This pin joins the hangers and links of a forging manipulator's lifting gear. One product has eight, so we need 48 a year.

Datum is the middle of the joint. An eye 80 mm thick turns on the pin, with a hardened bush that is bored 120 mm, closes to about 119.9 mm when it is pressed in, and has a grease groove at its middle. A fork of two 40 mm bars, 82 mm apart and bored 120 mm, straddles it. Both bars are tapped M16 at two points, 85 mm to each side of the bore's centre.

The worst joint carries 830 kN across the pin while the eye swings slowly through 60°. The pin must not turn in the fork or wander out. It is greased from outside, in dust and scale, and has to come out from one side for repair.

At 830 kN in double shear the pin sees about 37 MPa. Bending is harder on it: 415 kN × 41 mm = 17 kN m, or 101 MPa. The bush presses on it with 86 MPa, so I turn it from 42CrMo4, then harden and grind it to 119.8 mm. The play, 0.2 mm in the fork and about 0.1 mm in the bush, lets it go in by hand. A sharp corner between shank and flange is out of the grinding wheel's reach and may crack in hardening. What the wheel leaves there can also hold the flange off the bar, whose bore has only 0.1 mm of room all round. So the shank has a relief groove under the flange, 4 mm wide and 1 mm deep, with the corners of its floor rounded to 1 mm. The rounding ends within the shank's diameter, so the flange lies flat on the bar.

The shank is 162 mm long and ends flush with the far bar. A flange at one end, 210 mm across and 20 mm thick, takes two M16 screws into the bar. They stop the pin from turning and from wandering, and the pin still comes out from one side.

An M16 x 1.5 thread in the flange's centre takes the grease nipple. A hole runs down the axis to a 10 mm cross hole 81 mm under the flange, which meets the bush's groove.

CAD program (CadQuery, mm):

```python
"""Link pin. z = 0 is the flange's underside, 81 mm from the middle of the joint; the shank points to -z."""

import math
import cadquery as cq

CLEAR = {5: 5.5, 12: 13.5, 16: 17.5, 20: 22, 24: 25}  # clearance holes by thread
NIPPLE_D, NIPPLE_PITCH, NIPPLE_DEPTH, GREASE_REACH, GREASE_OUTLET = 16, 1.5, 15, 130, 10  # DIN 71412 A, M16 x 1.5


def ring_of(d, count, start=0):
    """Points on a pitch circle."""
    return [polar(d / 2, start + 360 * k / count) for k in range(count)]


def polar(r, angle):
    return r * math.cos(math.radians(angle)), r * math.sin(math.radians(angle))


BAR_T = 40
FORK_GAP = 82
PIN_D = 120
PIN_PLAY = 0.2
PIN_HEAD_D = 210
PIN_HEAD_T = 20
PIN_BOLTS = ring_of(170, 2, 90)
RELIEF_WIDTH, RELIEF_DEPTH = 4, 1  # the grinding wheel runs out here, under the flange


def turned(*profile):
    """A body of revolution about z through (radius, z)."""
    return cq.Workplane("XZ").polyline(list(profile)).close().revolve(360, (0, 0), (0, 1))


def grease_way(outlet, r):
    """Under z = 0: a nipple's thread, a hole down the axis, and a cross hole at depth outlet to the skin at radius r."""
    core, floor = (NIPPLE_D - NIPPLE_PITCH) / 2, -outlet - GREASE_OUTLET
    hole = turned((0, 0), (NIPPLE_D / 2, 0), (NIPPLE_D / 2, -NIPPLE_DEPTH), (core, -NIPPLE_DEPTH), (core, floor), (0, floor - 0.6 * core))
    cross = cq.Workplane("XZ", origin=(0, 0, -outlet)).circle(GREASE_OUTLET / 2).extrude(-(r + 1))
    return hole.union(cross)


def grease_depth(length):
    """From a flanged pin's head into its bush."""
    return min(PIN_HEAD_T + length / 2, GREASE_REACH)


def headed(d, length, head_d, head_t):
    """The relief's far side slopes at 45 degrees, and its floor's corners are rounded to its depth."""
    root = d / 2 - RELIEF_DEPTH
    relief = [(d / 2, -RELIEF_WIDTH), (root, RELIEF_DEPTH - RELIEF_WIDTH), (root, 0)]
    body = turned((0, -length), (d / 2 - 2, -length), (d / 2, 2 - length), *relief, (head_d / 2, 0), (head_d / 2, head_t - 2), (head_d / 2 - 2, head_t), (0, head_t))
    return body.edges("%CIRCLE").filter(lambda e: abs(e.radius() - root) < 1e-4).fillet(RELIEF_DEPTH)


d = PIN_D - PIN_PLAY
length = FORK_GAP + 2 * BAR_T

body, way = headed(d, length, PIN_HEAD_D, PIN_HEAD_T), grease_way(grease_depth(length), d / 2)
result = (
    body.faces(">Z").workplane(origin=(0, 0, PIN_HEAD_T))
    .pushPoints(PIN_BOLTS).hole(CLEAR[16])
    .cut(way.translate((0, 0, PIN_HEAD_T)))
)
```
